- Turning half of an automatic latch. It rides on a sliding post and decides whether the post is held or passes.
- It turns on an 11.9 mm pin in a fork 12.8 wide, beside a wave washer that is pressed to 0.8.
- Datum: the pin's axis, post down. A fixed cam has a catch whose nose is 19.5 in front and 43.5 above, and a striker whose crest is 7 behind and 17.5 below.
- Upright, the star must pass the catch; flat, it must strike it; tipped, it must hook on the nose and hold 1.5 kN.
- Every half turn must bring back the same state.
- It must turn freely: the cam's spine is 36 in front, the post 48 behind.
- Knocks at each set-down, no regular grease. 30 a year, one per product.

Two equal ends make each half turn repeat the last, so the outline is a symmetrical block with a vee notch in both ends.

It is 30 wide, so when upright it clears the catch by 4.5 mm. It is 58 long, so when flat it overlaps the catch by 9.5. Its corners sweep a radius of 32.7, inside the 36 to the spine.

The notch hooks on the catch's nose. Its root has a radius of 3.2, which leaves 7.5 mm of steel to the bore, and lands of 1.5 keep the tips from being knife edges.

The thickness of 12 fills the fork beside the pressed washer, and the 12.1 bore runs freely on the pin. The star is milled from flat 42CrMo4 bar in two set-ups; the bar is bought quenched and tempered, to stand the knocks.

The part in CadQuery (millimetres):

```python
"""Latch star."""

import cadquery as cq

STAR_T = 12
STAR_HALF, STAR_SIDE, STAR_ROOT, STAR_LAND, STAR_FILLET = 29, 15, 11.5, 1.5, 3.2
STAR_HOLE = 12.1

end = [(STAR_SIDE, STAR_HALF), (STAR_SIDE - STAR_LAND, STAR_HALF), (0, STAR_ROOT), (STAR_LAND - STAR_SIDE, STAR_HALF), (-STAR_SIDE, STAR_HALF)]

star = (
    cq.Workplane("XY")
    .polyline([*end, *[(-x, -y) for x, y in end]])
    .close()
    .extrude(STAR_T)
    .edges("|Z")
    .edges(cq.selectors.BoxSelector((-1, -STAR_ROOT - 1, 0), (1, STAR_ROOT + 1, STAR_T)))
    .fillet(STAR_FILLET)
    .faces(">Z")
    .workplane(origin=(0, 0, STAR_T))
    .hole(STAR_HOLE)
)

result = star
```
